Job: join a drone's folding arm to its body and lead the arm's cables through. Four per aircraft, 240 a year.

Measure x outward from the aircraft's axis along the arm, with z = 0 on the arm's centreline.
- Two body plates have their inner faces at z = ±22. Both have close 5.2 mm holes at x = 120 and 145, y = ±30.5.
- The body wall is crossed at x of about 158, through an opening 70.6 x 44.6 mm.
- The hinge half has a round seat of 32.2 mm bore from x = 315 to 357, on the centreline. Its cable way beyond is 20 mm. Two 3.3 mm rivet holes lead into the seat at x = 330, z = 0, one from each side along y.
- Inside run four 4 mm power leads and two 2.5 mm signal leads. They need room near the body for a wave of slack, which the fold draws on.

The rotors lift with up to 310 N at x = 750. The part stands in rain and spray, and water must not collect in it.

A cable way that is wide at the body and narrow at the hinge, 245 mm long, is out of a cutter's reach. So the root is investment cast in A356. Its hollow goes from 52 x 38 mm to 21 mm and widens nowhere on the way, so one slide in the wax tool draws out of the body end.

The body end is 70 x 44 mm, to fill the gap between the plates. Its side walls are 9 mm thick, which leaves 2 mm of metal either side of each M5 thread. Top and bottom are about 3 mm.

Outboard it blends to a round neck and a milled 32 mm spigot, bonded into the hinge and backed by rivets through a cross hole. At the spigot's foot the load is 310 x 435 mm = 135 N m. Over a section modulus of about 2,540 mm³ that is 53 MPa. A356 yields at about 165 MPa, three times as much, once it is heat-treated to T6, so the castings must be ordered in that temper. A 2 mm cove there avoids a sharp corner. An 8 mm hole underneath drains the hollow, and paint protects the outside.

The model, in FreeCAD:

```python
"""Arm root."""

import math

import FreeCAD as App
import Part
from FreeCAD import Vector

RIVET_HOLE = 3.3
LEAD = 0.5  # lead-in chamfer of bores and spigots
TUBE_D = 32
ROOT_IN, ROOT_W, ROOT_H = 112, 70, 44
ROOT_NECK, ROOT_END, ROOT_COVE = 315, 357, 2
ROOT_ROWS = [(165, ROOT_W, ROOT_H, 2), (182, ROOT_W, ROOT_H, 3), (200, 69, ROOT_H, 5), (220, 64, 43, 8), (240, 54, 40, 11),
             (260, 43, 36, 13), (280, 35, 34, 15), (298, 33, 33, 15.5), (ROOT_NECK, 33, 33, 15.5)]
ROOT_ROOM = [(ROOT_IN, 52, 38, 5), (200, 52, 37, 6), (220, 52, 36, 7), (240, 47, 33, 9), (260, 36, 29, 10), (280, 27, 26, 11),
             (298, 22, 22, 10.5), (ROOT_END, 21, 21, 10)]
ROOT_SCREWS = [(x, y) for x in (120, 145) for y in (-30.5, 30.5)]
ROOT_TAP_DEPTH = 12
ROOT_DRAIN_X, ROOT_DRAIN_D = 173, 8
FORK_RIVET_R = 330


def rounded_section(x, width, height, corner):
    y, z = width / 2 - corner, height / 2 - corner
    centres = [(y, z), (-y, z), (-y, -z), (y, -z)]

    def point(i, angle):
        cy, cz = centres[i % 4]
        a = math.radians(angle)
        return Vector(x, cy + corner * math.cos(a), cz + corner * math.sin(a))

    edges = []
    for i in range(4):
        start, end = 90 * i, 90 * (i + 1)
        edges.append(Part.Arc(point(i, start), point(i, start + 45), point(i, end)).toShape())
        edges.append(Part.LineSegment(point(i, end), point(i + 1, end)).toShape())
    return Part.Wire(edges)


def root_room():
    return Part.makeLoft([rounded_section(*row) for row in ROOT_ROOM], True, True)


def root_casting(spigot_d=TUBE_D, hollow=True):
    """The root before its cove, chamfer and holes; for the cast blank, spigot_d is larger by the milling stock. x is measured from the aircraft's axis."""
    block = Part.Face(rounded_section(*ROOT_ROWS[0])).extrude(Vector(ROOT_IN - ROOT_ROWS[0][0], 0, 0))
    neck = Part.makeLoft([rounded_section(*row) for row in ROOT_ROWS], True, False, False, 8)
    spigot = Part.makeCylinder(spigot_d / 2, ROOT_END - ROOT_NECK, Vector(ROOT_NECK, 0, 0), Vector(1, 0, 0))
    casting = block.fuse(neck).fuse(spigot)
    if hollow:
        casting = casting.cut(root_room())
    return casting


root = root_casting()

# the spigot runs out into the neck in a cove
cove_r = TUBE_D / 2 + ROOT_COVE
cove_start = Vector(ROOT_NECK - ROOT_COVE, cove_r, 0)
cove_mid = Vector(ROOT_NECK - ROOT_COVE * math.sqrt(0.5), cove_r - ROOT_COVE * math.sqrt(0.5), 0)
cove_end = Vector(ROOT_NECK, TUBE_D / 2, 0)
cove_top = Vector(ROOT_NECK, cove_r, 0)
cove = Part.Wire([
    Part.Arc(cove_start, cove_mid, cove_end).toShape(),
    Part.LineSegment(cove_end, cove_top).toShape(),
    Part.LineSegment(cove_top, cove_start).toShape(),
])
root = root.cut(Part.Face(cove).revolve(Vector(0, 0, 0), Vector(1, 0, 0), 360))

rim = [e for e in root.Edges
       if isinstance(e.Curve, Part.Circle)
       and abs(e.Curve.Radius - TUBE_D / 2) < 0.01
       and abs(e.CenterOfMass.x - ROOT_END) < 0.01]
root = root.makeChamfer(LEAD, rim)

holes = [Part.makeCylinder(5 / 2, ROOT_TAP_DEPTH, Vector(x, y, side * ROOT_H / 2), Vector(0, 0, -side))
         for side in (1, -1) for x, y in ROOT_SCREWS]
holes.append(Part.makeCylinder(ROOT_DRAIN_D / 2, ROOT_H, Vector(ROOT_DRAIN_X, 0, 0), Vector(0, 0, -1)))
holes.append(Part.makeCylinder(RIVET_HOLE / 2, ROOT_W, Vector(FORK_RIVET_R, -ROOT_W / 2, 0), Vector(0, 1, 0)))
for hole in holes:
    root = root.cut(hole)

result = root
Part.show(result)
```
